A finger-turned dial on a forearm brace has no clicks and no end stops, yet it must stay where the wearer leaves it. One ring under the dial has to provide that drag and keep sweat off the circuit board below.
- Fixed base: flat seat, 31 mm outside, round an opening of 26.6 mm.
- Dial: flat flange of 31 mm, 1.7 mm above the seat. Its 26.2 mm spigot turns inside the opening.
- A clamp ring over the flange takes the upward push.
- Turned slowly, by hand, any number of turns.
- Ten a year.

Soft closed-cell foam does both jobs in one piece: squeezed between the two flat faces, it rubs and it seals. Open-cell foam won't do: squeezed this little, it would soak up the sweat and pass it on to the board. It is cut as a ring from self-adhesive sheet and stuck to the base, so that it always slides on the dial's smooth metal side.

Bore and outside follow the seat, 26.6 and 31 mm, which leaves the spigot 0.2 mm of room all round. The thickness is the free choice. At 2.5 mm, the 1.7 mm gap squeezes it by about a third. That presses the dial up against its clamp ring without rattle, and leaves some spring when the foam settles. Grease smooths the motion. How firmly the dial then holds is to be tried by hand.

CAD program (CadQuery, mm):

```python
"""Dial seal."""

import cadquery as cq

DIAL_FLANGE_D = 31
DIAL_ROOM_D = 26.6
DIAL_SEAL_T = 2.5

bore = DIAL_ROOM_D
outside = DIAL_FLANGE_D

result = cq.Workplane("XY").circle(outside / 2).circle(bore / 2).extrude(DIAL_SEAL_T)
```
